Inside a swing's swivel, this ball lets the hanging shaft tilt up to 35° every way, while the shaft spins on a bearing within it. Heights are from the ball's centre.

- Seat: steel, spherical, 48.1 mm across. It touches only between 7 and 11.7 mm below the centre.
- The housing above the seat is bored 49 mm. A flat cap lies at +20.5 mm.
- Thrust bearing: 35 mm outside, 10 mm high. It carries the shaft's head, whose underside is at +1 mm.
- Shaft: 19.9 mm across, running down through the ball. Its head is 35.9 mm across. Both need guiding.
- Load: 3,900 N down at proof, through the bearing.
- Grease is pumped into the space round the ball and must reach the bearing.
- 3,000 a year.

The ball rocks on steel under load, so I make it of phosphor bronze, which runs well on a greased steel seat and wears before the housing does. It is turned from cored bar, the sphere in one chucking and both bores in another.

The sphere is 48 mm, 0.1 mm under its seat. A 36 mm well with its floor at −9 mm holds the 10 mm bearing and guides the shaft's head. Below it a 20 mm bore guides the shaft over about 12 mm. The wall at the well's lower corner is 3.9 mm.

The top is cut at +8 mm, which is 19.5° above the equator. Tilted by 35° the rim comes down to 15.5° below it, still above the seat's upper edge at 17°, so that edge stays covered.

A 3 mm hole drilled right across at −3 mm gives two inlets for grease to the bearing.

CAD program (FreeCAD, mm):

```python
"""Swivel ball."""

import math

import FreeCAD as App
import Part
from FreeCAD import Vector

STEM_D = 20
BALL_D, BALL_TOP, BALL_BOTTOM, BALL_EDGE = 48, 8, -21.5, 0.3
WELL_D, WELL_FLOOR = 36, -9  # holds the 51104 bearing and guides the stem's head
FEED_D, FEED_Z = 3, -3  # lets grease in to the bearing


def ball_radius_at(z):
    return math.sqrt((BALL_D / 2) ** 2 - z**2)


bottom = Vector(ball_radius_at(BALL_BOTTOM), 0, BALL_BOTTOM)
top = Vector(ball_radius_at(BALL_TOP), 0, BALL_TOP)
outside = Part.Arc(bottom, Vector(BALL_D / 2, 0, 0), top).toShape()
inside = Part.makePolygon([
    top,
    Vector(WELL_D / 2 + BALL_EDGE, 0, BALL_TOP),
    Vector(WELL_D / 2, 0, BALL_TOP - BALL_EDGE),
    Vector(WELL_D / 2, 0, WELL_FLOOR),
    Vector(STEM_D / 2 + BALL_EDGE, 0, WELL_FLOOR),
    Vector(STEM_D / 2, 0, WELL_FLOOR - BALL_EDGE),
    Vector(STEM_D / 2, 0, BALL_BOTTOM),
    bottom,
])
profile = Part.Face(Part.Wire([outside] + inside.Edges))
ball = profile.revolve(Vector(0, 0, 0), Vector(0, 0, 1), 360)

feed = Part.makeCylinder(
    FEED_D / 2, BALL_D, Vector(0, -BALL_D / 2, FEED_Z), Vector(0, 1, 0)
)

result = ball.cut(feed)
Part.show(result)
```
